Design the body for a block of eight RJ45 sockets: two rows of four, 15.75 mm apart, mirrored about z 12.5, latches outward. Datum: x from the middle, y back from the face, z toward the host board at 25.1. Plugs are 11.68 x 6.6 mm; their latches catch at y 2.4 with up to 50 N. Each port's eight contacts, 1.02 apart, rest on the middle wall, their 0.3 wide tips held 6.3 from z 12.5 at y 11.4. Four contact blocks, 12.5 wide on 13.6 x 2.1 rails at z 12.1, slide in from the rear to y 11.9; their arms, 5.45 to 6.25 either side of the port's middle, hook 0.4 inward at y 4.6. A rear cover hooks into the ends at y 19.5, z 7. Two LEDs a port, 3.1 x 2.3 and 2.9 deep, sit 5.6 either side of its middle, their inner sides 9.95 out from z 12.5. Their 0.5 square leads, 2.54 apart, run back 10.4 from z 12.5 and turn to the board at y 9.1 in the row next to it and y 26.4 in the far row. The shield is 63.6 wide inside. Its lip covers the board side to y 3.3, with keepers bent in at x ±15.75, y 2.6, and two earthing tabs, 2 wide, enter each port 5.55 from z 12.5. Board holes are 3.2 ±0.05, at x ±30, y 5.2, in 1.6 board. Wave soldered, V0; 200,000 a year.

Ports open forward and chambers rearward, so a two-part mould can form both, with slides for the long faces and ends. I choose PBT-GF30 V0, which stands wave soldering.

Each port is 11.9 x 6.8 at its narrowest and opens toward the face with 0.5 degrees of draft. Two shoulders, 1.12 wide, share the latch's 50 N. The wall between each shoulder and its LED pocket is only 0.8, so the pull must be tested.

In the back wall, 0.4 slits give the contact tips 0.05 a side. The teeth between them are 0.62 thick. They stop short of the port's floor, so the tips can pass under them and rise.

The board posts are split, with 3.5 heads that close 0.15 a side in a 3.2 hole. Their prongs spring from wells 1.2 deep. Over 3.3 of length the strain is 1.5 x 0.7 x 0.15 / 3.3² = 1.4%; without the wells it would be 3.6%, which breaks the resin.

The part in FreeCAD (millimetres):

```python
"""Housing."""

import FreeCAD as App
import Part
from FreeCAD import Vector
from math import cos, radians, sin, tan

WIDTH = 64
HEIGHT = 25
PITCH = 15.75
BOARD = 25.1
SHEET, FOLD = 0.2, 0.25  # the shield's thickness and inner bend radius
DRAFT, PLAY, SIDE_PLAY = 0.5, 0.05, 0.1  # mouldings that slide together have SIDE_PLAY on each side
SHUT_OFF = 3  # the lean of every opening in which the two halves of a mould slide shut on each other
NEAR, FAR = 1, -1
MID = HEIGHT / 2
INSIDE = WIDTH / 2 - SHEET
BODY = INSIDE - SIDE_PLAY  # half the width of housing and carrier
COLUMNS = [(i - 1.5) * PITCH for i in range(4)]
PARTITIONS = [x + PITCH / 2 for x in COLUMNS[:-1]]
PORT_W, PORT_H, FLOOR, LEAD_IN = 11.9, 6.8, 2.4, 0.25
KEY_W, KEY_TOP, NECK_W, LATCH_TOP = 6.3, 10.8, 4.06, 11.4
CATCH_Y, STOP_Y, STOP_H, BACK_Y = 2.4, 8.45, 1, 10.8
ROOF = FLOOR + PORT_H
WAYS = 8
WAY_PITCH = 1.02
CONTACT_T = 0.35
CONTACT_R = 0.7
NOSE_Y = 3.2
RAMP_L, RAMP_ANGLE, BEAM_L, BEAM_ANGLE = 2.6, 11, 6.5, 31  # a ramp keeps the beam clear of the plug's body
RUN_W = 0.6  # run and nose are wider below the port's floor; all above it enters the plug's slots
BAY_Y, REAR_Y, BAY_W = 11.9, 24, 11.6
WINDOWS = [(CATCH_Y, 5), (6.9, BACK_Y)]
GROOVE_W, GROOVE_Z = 1, 23
SLIT_W, COMB_FOOT, COMB_LEAD = 0.4, 3.4, 0.2  # the slits hold the tips through the whole stroke
WELL_Y, WEB, WEB_L, GUIDE_W, GUIDE_H = 2, 0.65, 5.5, 0.3, 0.3  # a web parts the two rows, and its ridges the runs
CHAMBER_W, CHAMBER_Z, RIM_Z, TRACK_W, TRACK_H = 12.7, 3.6, 22, 13.8, 2.2
WELL_W = (WAYS - 1) * WAY_PITCH + RUN_W + 2 * SIDE_PLAY
UNDER_LIP = HEIGHT - SHEET - SIDE_PLAY
NOSE_R = CONTACT_R + CONTACT_T
NOSE_LEVEL = WEB / 2 + NOSE_R
COMB_TOP = (NOSE_LEVEL + NOSE_R * cos(radians(RAMP_ANGLE)) + RAMP_L * sin(radians(RAMP_ANGLE))
            + CONTACT_R * (cos(radians(RAMP_ANGLE)) - cos(radians(BEAM_ANGLE))) + BEAM_L * sin(radians(BEAM_ANGLE)))
POST_X, POST_Y, POST_H, POST_W, POST_TIP_W, POST_SLOT = 30, 5.2, 3.3, 2.5, 2, 0.8
POST_D, HEAD_D, HEAD_Z = 3.1, 3.5, (1.2, 2.1)
POST_SINK, MOAT, PRONG_T, NECK_SLOT = 1.2, 0.6, 0.65, 1.7  # prongs of filled resin spring from the floor of a well
ARM_BARB = 0.4
ARM_LEAD = 1.2
ARM_X = 5.45
ARM_Y = 4.6
CLIP_X, CLIP_Y, CLIP_Z, CLIP_H = COLUMNS[-1] + CHAMBER_W / 2, 19.5, 7, 3
INSERT_Z = 11.05
TRACK_Z = INSERT_Z - PLAY + TRACK_H / 2
LED_X = 5.6
LED_LEVEL = 9.95
LED_W = 3.1
LED_L = 2.9
LEAD, LEAD_PITCH, LEAD_R, LEAD_LEVEL, LEAD_Y = 0.5, 2.54, 0.25, 10.4, {NEAR: 9.1, FAR: 26.4}
RIB_Y, RIBS_W, RIB_GAP, RIB_R = 7, 1.9, 0.5, 0.4
SEAT_W, SEAT_Y, SEAT_LEVEL = LED_W + 2 * SIDE_PLAY, SHEET + LED_L + 2 * PLAY, LED_LEVEL - PLAY
LEAD_BED, LEAD_SLIT, LEAD_FIT = LEAD_LEVEL - LEAD / 2 - PLAY, (SEAT_W - RIBS_W) / 2, LEAD + 2 * PLAY
LED_XS = [x + hand * LED_X for x in COLUMNS for hand in (-1, 1)]
LEAD_XS = [x + hand * LEAD_PITCH / 2 for x in LED_XS for hand in (-1, 1)]
CORNER_XS = [LED_XS[0], LED_XS[-1]]
WIPER_ROOM, OVERBEND = 0.8, 0.2  # under the corner LEDs' straight leads, and ahead of them once bent up
PROP_Y, PROP_Z = LEAD_Y[FAR] - LEAD / 2 - PLAY, (19.4, 21.4)  # props keep the far leads in the carrier's slits
LIP_L = 3.3
KEEPER_X = PITCH
KEEPER_Y = 2.6
KEEPER_WINDOW = (1.6, 1.2)
KEEPER_ROOM, LIP_GAP = (1, 0.6), 0.2
TAB_X = 6.7
TAB_ROOT = 0.4
TAB_LEVEL = 5.55
TAB_W = 2
TAB_ROOM = 5.8
RELIEF = 0.4


def prism(points, direction):
    """A polygon, extruded."""
    return Part.Face(Part.makePolygon(points + points[:1])).extrude(direction)


def across(outline, y, length):
    """An outline parallel to the face, y behind it, extruded toward the rear."""
    return prism([Vector(x, y, z) for x, z in outline], Vector(0, length, 0))


def sideways(outline, half):
    """An outline seen from the side, extruded by half to the left and to the right."""
    return prism([Vector(-half, y, z) for y, z in outline], Vector(2 * half, 0, 0))


def upright(outline, height):
    """An outline seen from above, extruded upward."""
    return prism([Vector(x, y, 0) for x, y in outline], Vector(0, 0, height))


def about(middle, size):
    return middle - size / 2, middle + size / 2


def span(x, y, z):
    """A block between two values on each axis."""
    return Part.makeBox(x[1] - x[0], y[1] - y[0], z[1] - z[0], Vector(x[0], y[0], z[0]))


def lean(length, angle=DRAFT):
    return length * tan(radians(angle))


def both_sides(half):
    """A symmetric outline from its right half."""
    return half + [(-x, y) for x, y in reversed(half)]


def block(x, z):
    """The outline of a rectangle, for any growth."""
    return lambda grow: [(x[0] - grow, z[0] - grow), (x[1] + grow, z[0] - grow),
                         (x[1] + grow, z[1] + grow), (x[0] - grow, z[1] + grow)]


def drafted(outline, y, end, angle=DRAFT):
    """Runs from y to end, and its outline grows on the way."""
    wires = []
    for depth, grow in ((y, 0), (end, lean(abs(end - y), angle))):
        points = [Vector(x, depth, z) for x, z in outline(grow)]
        wires.append(Part.makePolygon(points + points[:1]))
    return Part.makeLoft(wires, True)


def copies(tool, xs, y=0, z=0):
    """The same tool at several places along the width."""
    return [tool.translated(Vector(x, y, z)) for x in xs]


def contact_well():
    """Opens toward the rear, where the contacts come in."""
    # its edges lean with the mould's shut-off
    return drafted(lambda grow: both_sides([(WELL_W / 2 + grow, 0), (WELL_W / 2 + grow, FLOOR + grow)]),
                   WELL_Y, BAY_Y, SHUT_OFF)


def latch_room():
    """Behind the shoulders. It meets the keyway on a slope, which falls to the port's roof at the back wall."""
    grow = lean(BAY_Y - CATCH_Y)
    side = [(y, ROOF + lean(BACK_Y - y, SHUT_OFF)) for y in (CATCH_Y, BAY_Y)]
    side += [(BAY_Y, LATCH_TOP + grow), (CATCH_Y, LATCH_TOP)]
    plan = both_sides([(KEY_W / 2, CATCH_Y), (KEY_W / 2 + grow, BAY_Y)])
    return sideways(side, KEY_W).common(upright(plan, MID))


def mouth(grow):
    return both_sides([(PORT_W / 2 + grow, FLOOR - grow), (PORT_W / 2 + grow, ROOF + grow),
                       (KEY_W / 2 + grow, ROOF + grow), (KEY_W / 2 + grow, KEY_TOP + grow)])


def port_room():
    """What one port takes out of the housing, latch up."""
    tooth = (WAY_PITCH - SLIT_W) / 2

    # The plug's body, its nose between the two stops, and the lead-in
    room = drafted(block(about(0, PORT_W), (FLOOR, ROOF)), STOP_Y, 0)
    room = room.fuse(drafted(block(about(0, PORT_W), (FLOOR, ROOF - STOP_H)), BACK_Y, STOP_Y))
    room = room.fuse(drafted(mouth, SHEET + LEAD_IN, SHEET, 45))

    # Keyway, which runs on between the stops, and the latch's room and window behind the shoulders
    room = room.fuse(span(about(0, KEY_W), (0, BACK_Y), (ROOF - STOP_H, KEY_TOP)))
    room = room.fuse(span(about(0, NECK_W), (0, CATCH_Y), (KEY_TOP, HEIGHT)))
    room = room.fuse(latch_room())
    room = room.fuse(span(about(0, KEY_W), WINDOWS[0], (KEY_TOP, HEIGHT)))

    # Recesses for the shield's tabs, and seats for the LEDs
    room = room.fuse(drafted(block(about(0, 2 * (TAB_X + TAB_ROOT)), about(TAB_LEVEL, TAB_W + RELIEF)), TAB_ROOM, 0))
    room = room.fuse(copies(span(about(0, SEAT_W), (0, SEAT_Y), (SEAT_LEVEL, HEIGHT)), (-LED_X, LED_X)))

    # The contacts' well, with a ridged web between the two rows' noses and a comb for their tips
    room = room.fuse(contact_well())
    room = room.cut(drafted(block(about(0, PORT_W), about(0, WEB + 2 * lean(NOSE_Y - WELL_Y))),
                            WELL_Y, WELL_Y + WEB_L, -DRAFT))
    ridge = across(both_sides([(GUIDE_W / 2, 0), (GUIDE_W / 2, WEB / 2 + PLAY), (PLAY, WEB / 2 + GUIDE_H)]),
                   WELL_Y, WEB_L)
    room = room.cut(copies(ridge, [(i - (WAYS - 2) / 2) * WAY_PITCH for i in range(WAYS - 1)]))
    room = room.fuse(span(about(0, WELL_W), (BACK_Y, BAY_Y), (FLOOR, COMB_TOP)))
    comb = across(both_sides([(tooth - COMB_LEAD, COMB_FOOT), (tooth, COMB_FOOT + COMB_LEAD), (tooth, COMB_TOP)]),
                  BACK_Y, BAY_Y - BACK_Y)
    return room.cut(copies(comb, [(i - WAYS / 2) * WAY_PITCH for i in range(WAYS + 1)]))


def post_slot(length):
    """Wide between the prongs' necks, and narrow between their heads."""
    keyhole = both_sides([(NECK_SLOT / 2, -POST_SINK), (NECK_SLOT / 2, HEAD_Z[0]), (POST_SLOT / 2, HEAD_Z[1]),
                          (POST_SLOT / 2, POST_H)])
    slot = sideways(keyhole, length / 2)
    return slot.makeFillet(MOAT / 2, [edge for edge in slot.Edges
                                      if edge.BoundBox.ZMax < 0 and edge.BoundBox.XLength > length / 2])


def board_post():
    """Two prongs with round backs and flat flanks, on feet that are rounded into the floor of the well."""
    offset, foot = (POST_D - POST_W) / 2, NECK_SLOT / 2 + PRONG_T
    profile = [(0, 0), (POST_W / 2, 0), (POST_W / 2, HEAD_Z[0]), (HEAD_D / 2 - offset, HEAD_Z[1]),
               (POST_TIP_W / 2, POST_H), (0, POST_H), (0, 0)]
    prong = Part.Face(Part.makePolygon([Vector(x, offset, z) for x, z in profile]))
    prong = prong.revolve(Vector(0, offset, 0), Vector(0, 0, 1), 360)
    tip = max(prong.Faces, key=lambda face: face.CenterOfMass.z)
    prong = prong.makeFillet(0.25, tip.Edges)
    prong = prong.common(span(about(0, POST_W), (POST_SLOT / 2, HEAD_D), (0, POST_H)))

    left, radius = -POST_W / 2, MOAT / 2
    start = Vector(left, foot, radius - POST_SINK)
    middle = Vector(left, foot + radius * (1 - cos(radians(45))), radius * (1 - sin(radians(45))) - POST_SINK)
    end = Vector(left, foot + radius, -POST_SINK)
    sides = Part.makePolygon([end, Vector(left, 0, -POST_SINK), Vector(left, 0, 0), Vector(left, foot, 0), start])
    outline = Part.Wire(sides.Edges + [Part.Arc(start, middle, end).toShape()])
    base = Part.Face(outline).extrude(Vector(POST_W, 0, 0))

    half = prong.fuse(base).cut(post_slot(HEAD_D))
    return half.fuse(half.mirror(Vector(0, 0, 0), Vector(0, 1, 0)))


def corner_tunnel():
    """Takes a straight lead under a post. A wiper lifts its tip from behind and bends it round the tunnel's mouth."""
    bed, roof, former = MID + LEAD_BED, MID + LEAD_BED + LEAD_FIT, LEAD_Y[NEAR] - LEAD / 2 - PLAY
    tunnel = sideways([(SEAT_Y, MID + SEAT_LEVEL), (SEAT_Y + RELIEF, bed), (BAY_Y, bed), (BAY_Y, BOARD),
                       (former - OVERBEND, BOARD), (former, roof), (SEAT_Y + RELIEF, roof), (SEAT_Y, roof + PLAY)],
                      LEAD_FIT / 2)
    bend = min(tunnel.Edges, key=lambda edge: edge.CenterOfMass.distanceToPoint(Vector(0, former, roof)))
    return tunnel.makeFillet(LEAD_R - PLAY, [bend])


bed, slit_end = MID + LEAD_BED, LEAD_Y[NEAR] + LEAD_SLIT / 2
trough_x, trough_z = KEY_W / 2 + lean(BAY_Y - CATCH_Y), MID - LATCH_TOP - lean(BAY_Y - CATCH_Y)


def chamber(grow):
    return both_sides([(trough_x + grow, trough_z - grow), (trough_x + grow, CHAMBER_Z - grow),
                       (CHAMBER_W / 2 + grow, CHAMBER_Z - grow), (CHAMBER_W / 2 + grow, RIM_Z + grow),
                       (BAY_W / 2 + grow, RIM_Z + grow), (BAY_W / 2 + grow, BOARD + grow)])


housing = sideways([(SHEET, SHEET), (REAR_Y, SHEET), (REAR_Y, BOARD - lean(REAR_Y - RIB_Y)), (RIB_Y, BOARD),
                    (LIP_L + LIP_GAP, BOARD), (LIP_L + LIP_GAP, UNDER_LIP), (SHEET, UNDER_LIP)], BODY)
# the ends are drafted both ways from the posts
plan = both_sides([(BODY - lean(abs(y - POST_Y)), y) for y in (SHEET, POST_Y, REAR_Y)])
housing = housing.common(upright(plan, BOARD))
front = min(housing.Faces, key=lambda face: face.CenterOfMass.y)
housing = housing.makeChamfer(FOLD, front.Edges)

# From the rear: chambers and track for the inserts, and the grooves in the board face
housing = housing.cut(copies(drafted(chamber, BAY_Y, REAR_Y), COLUMNS))
housing = housing.cut(drafted(block(about(0, 2 * COLUMNS[-1] + TRACK_W), about(TRACK_Z, TRACK_H)), BAY_Y, REAR_Y))
housing = housing.cut(copies(drafted(block(about(0, GROOVE_W), (GROOVE_Z, BOARD)), BAY_Y, REAR_Y), PARTITIONS))
housing = housing.cut(copies(drafted(block(about(0, LEAD_PITCH + LEAD_FIT), (bed - WIPER_ROOM, BOARD)), BAY_Y, REAR_Y),
                             CORNER_XS))

# Passages for the inserts' arms, wider ahead of the catch, and windows for the carrier's
for y, end, inner, draft in ((BAY_Y, ARM_Y, ARM_X, -DRAFT), (ARM_Y, 0, ARM_X - ARM_BARB, DRAFT)):
    low, high = inner - SIDE_PLAY, TRACK_W / 2
    passage = drafted(block(about(0, high - low), about(TRACK_Z, TRACK_H)), y, end, draft)
    housing = housing.cut(copies(passage, [x + hand * (low + high) / 2 for x in COLUMNS for hand in (-1, 1)]))
clip_window = span(about(0, 2 * (INSIDE - CLIP_X)), (-ARM_LEAD - RELIEF, 0), about(0, CLIP_H + 2 * SIDE_PLAY))
housing = housing.cut(copies(clip_window, (-CLIP_X, CLIP_X), CLIP_Y, CLIP_Z))

# Channels of the near LEDs, with two ribs between the leads
channel = span(about(0, SEAT_W), (SEAT_Y, RIB_Y), (bed, BOARD))
channel = channel.fuse(span(about(0, RIB_GAP), (SEAT_Y, slit_end), (bed, BOARD)))
channel = channel.fuse(copies(span(about(0, LEAD_SLIT), (SEAT_Y, slit_end), (bed, BOARD)),
                              [hand * (RIBS_W + LEAD_SLIT) / 2 for hand in (-1, 1)]))
housing = housing.cut(copies(channel, LED_XS[1:-1]))
rib_edges = [edge for edge in housing.Edges
             if abs(edge.CenterOfMass.y - RIB_Y) < PLAY / 2 and abs(edge.CenterOfMass.z - BOARD) < PLAY / 2
             and any(abs(edge.CenterOfMass.x - x) < RIBS_W / 2 for x in LED_XS[1:-1])]
housing = housing.makeFillet(RIB_R, rib_edges)
# open behind the leads
housing = housing.cut(copies(corner_tunnel(), [x + hand * LEAD_PITCH / 2 for x in CORNER_XS for hand in (-1, 1)]))

# Grooves for the far LEDs' leads, and props for those that stand behind a wall
housing = housing.cut(copies(span(about(0, LEAD_SLIT), (SEAT_Y, REAR_Y), (0, MID - LEAD_BED)), LEAD_XS))
housing = housing.fuse(copies(span(about(0, LEAD_SLIT), (REAR_Y, PROP_Y), PROP_Z),
                              [x + hand * (LED_X + LEAD_PITCH / 2) for x in COLUMNS for hand in (-1, 1)]))

# Notches for the keepers in the shield's lip
notch = span(about(0, KEEPER_WINDOW[0]), (-KEEPER_ROOM[0], 0), (UNDER_LIP - KEEPER_ROOM[1], HEIGHT))
housing = housing.cut(copies(notch, (-KEEPER_X, KEEPER_X), KEEPER_Y))

# The posts, each in its well
post_well = span(about(0, POST_W + 2 * MOAT), about(0, NECK_SLOT + 2 * (PRONG_T + MOAT)), (-POST_SINK, 0))
housing = housing.cut(copies(post_well, (-POST_X, POST_X), POST_Y, BOARD))
housing = housing.fuse(copies(board_post(), (-POST_X, POST_X), POST_Y, BOARD))

# The eight ports, and a second window over each near one
housing = housing.cut(copies(span(about(0, KEY_W), WINDOWS[1], (MID + KEY_TOP, BOARD)), COLUMNS))
near_room = port_room()
far_room = near_room.rotated(Vector(0, 0, 0), Vector(0, 1, 0), 180)
housing = housing.cut(copies(near_room, COLUMNS, z=MID))
housing = housing.cut(copies(far_room, COLUMNS, z=MID))

result = housing.removeSplitter()
Part.show(result)
```
